Players tap this button thousands of times and sometimes lean on it with 50 N. Taking the deck's top as zero, it slides in a 10.4 mm hole through a 2 mm wall and, below that, in a sleeve of 12.4 mm bore that widens downwards by 1 degree a side; under it a rubber dome, 4.2 mm across, has its free top at -5.1 and closes its contact when pressed 1.4 mm, and the sheet round the dome, whose foot is 6.9 mm across, lies at -9.7 and may take the overload. Travel should be 0.8 to 1.5 mm, the button must not rattle or fall out, and two go into each of 100,000 games a year.

The dome must not take the 50 N, so the cap has two separate feet: a pin for the dome and a skirt for the overload. The 3 mm pin ends at -5.4 and holds the dome pressed by 0.3 mm, which stops rattle. Contact comes after 1.1 mm. The skirt ends at -8.4, so it lands on the sheet after 1.3 mm. Its ring, 9.8 to 12.2 across, clears the dome's foot and spreads 50 N over 42 mm², about 1.2 MPa.

The top is just under 10 mm across, with 0.2 to 0.25 mm of play a side, and stands 1.8 above the deck with a 1 mm round. The skirt is wider than the hole, so its shoulder keeps the cap in. It has the sleeve's draft, which keeps 0.2 mm of play all the way down.

It is injection moulded in red ABS, hollowed to walls of about 1.2 mm and a 1.6 mm crown.

The model, in CadQuery:

```python
"""Action button."""

from math import radians, tan
import cadquery as cq

WALL = 2
DRAFT = 1
RIB = 1.2
ACTION_D = 10
ACTION_H = 1.8
ACTION_FLANGE = 12
BOARD_Z = -10.7
PRESS_Z = -5.4
STROKE = 1.3
MAT_T = 1
CAP_FOOT = BOARD_Z + MAT_T + STROKE


def post(d, height, z, up=1, draft=DRAFT):
    """A drafted boss or bore that stands on the height z, d across at its tip."""
    foot = d / 2 + height * tan(radians(draft))
    cone = cq.Solid.makeCone(foot, d / 2, height, cq.Vector(0, 0, z), cq.Vector(0, 0, up))
    return cq.Workplane(obj=cone)


cap = post(ACTION_D - 0.15, WALL + ACTION_H, -WALL).faces(">Z").edges().fillet(1)
# The skirt guides the cap and ends its stroke; the pin presses the dome
cap = (
    cap.union(post(ACTION_FLANGE, -WALL - CAP_FOOT, CAP_FOOT))
    .cut(post(ACTION_FLANGE - 2 * RIB, -WALL - CAP_FOOT - RIB, CAP_FOOT))
    .cut(post(ACTION_D - 2.6, ACTION_H - CAP_FOOT - 1.6, CAP_FOOT))
    .union(post(3, ACTION_H - 1 - PRESS_Z, ACTION_H - 1, up=-1))
)

result = cap
```
